The fork carriage of a 600 kg stacker has two horizontal bars in front and four guide rollers behind. On each side one part joins bars and rollers. Heights count from the lower bar's lower edge, depths from the bars' back faces.

- The lower bar reaches from 0 to 90 mm, the upper from 307 to 407.
- Roller axes: 42 mm high and 125.4 deep, and 352 high and 124.6 deep. Their studs have 24.8 mm roots, welded in.
- Each roller carries 8.2 kN, the lower pressing rearward and the upper forward, about 10 mm outside this part.
- The outer face lies 193 mm from the truck's middle, 3 mm clear of the mast rail.
- When forks are slid along the bars, their lower hooks pass up to 10 mm high and 2 mm deep, and their upper hooks down to 395 mm high and just as deep.
- Mast parts pass 165 mm deep.
- On the truck's far side a 20 mm bracket is welded to this part's inner face and to the lower bar, 67 to 87 mm high. The lift chain pulls it up with about 7.6 kN, 146 mm deep and 97 mm inward of that face.
- 600 a year; hands touch it during fork changes.

Both rollers push close to the plane that the bars also load, so one upright plate carries it all. I cut it by laser from 15 mm S355 and weld its front edge to the backs of both bars.

It runs from 2 to 405 mm high, and its front edge meets the lower bar over 71 mm and the upper over 78. At 157 mm deep it keeps steel behind the roller studs and still clears the mast. Even if one roller's 8.2 kN bent it alone over 155 mm, the full section would see only about 21 MPa. The rollers also push 17.5 mm outside its middle, which bends it sideways by 144 N m: 54 MPa over the 71 mm at the lower bar, and 8 more from the plain push. On the far side the chain's 7.6 kN at 146 mm adds at most 18 MPa in the plate's own plane. It also pulls 104.5 mm inward of the plate's middle: if the lower bar took none of that, 794 N m would bend the full 157 mm sideways with 135 MPa. Even all together that is about 240 MPa, against a yield point of 355.

The lower front corner is cut off at 45°, 17 mm each way. A square corner would stop the forks' hooks; this one lets them by with 5 mm. The top edge falls from 405 mm to 385 at the front, and lets the upper hooks by with 9 mm.

The 25 mm stud holes are cut in the same pass, so their spacing comes from one machine. The rear corners have a 20 mm radius, and the long cut edges are broken 0.3 mm by brushing.

CAD program (CadQuery, mm):

```python
"""Carriage cheek.

x runs through its thickness, y rearward, z up. The bars' back faces lie at y = -49, and the lower bar's lower edge at z = 93.
"""

import cadquery as cq

EDGE_BREAK = 0.3  # on the cut edges that a hand meets
CHEEK_T = 15
RAIL_DEPTH, RAIL_WALL = 110, 12
INNER_Y = 21
INNER_TRACK = INNER_Y + RAIL_DEPTH / 2
ROLLER_D = 85.2
STUD_ROOT = 25
ROLLER_LEAN = (RAIL_DEPTH - 2 * RAIL_WALL - ROLLER_D) / 2  # the load leans each roller on one flange
BAR_Y = -79
BAR_T = 30
BAR_BACK = BAR_Y + BAR_T
CARRIAGE_ROLLER_Z = (135, 445)
CARRIAGE_CHEEK_Z, HOOK_RELIEF = (95, 498), 17  # the forks' lower hooks slide past under the cheeks' cut corners
SIDES = (1, -1)

CARRIAGE_ROLLERS = [(INNER_TRACK + lean * ROLLER_LEAN, z) for lean, z in zip(SIDES, CARRIAGE_ROLLER_Z)]

foot, top = CARRIAGE_CHEEK_Z
edge = [(BAR_BACK, foot + HOOK_RELIEF), (BAR_BACK + HOOK_RELIEF, foot), (108, foot), (108, top), (20, top), (BAR_BACK, 478)]

result = (
    cq.Workplane("YZ")
    .polyline(edge)
    .close()
    .extrude(CHEEK_T)
    .edges("|X and >Y")
    .fillet(20)
    .faces("<X or >X")
    .edges()
    .chamfer(EDGE_BREAK)
    .copyWorkplane(cq.Workplane("YZ"))
    .pushPoints(CARRIAGE_ROLLERS)
    .circle(STUD_ROOT / 2)
    .cutBlind(CHEEK_T)
)
```
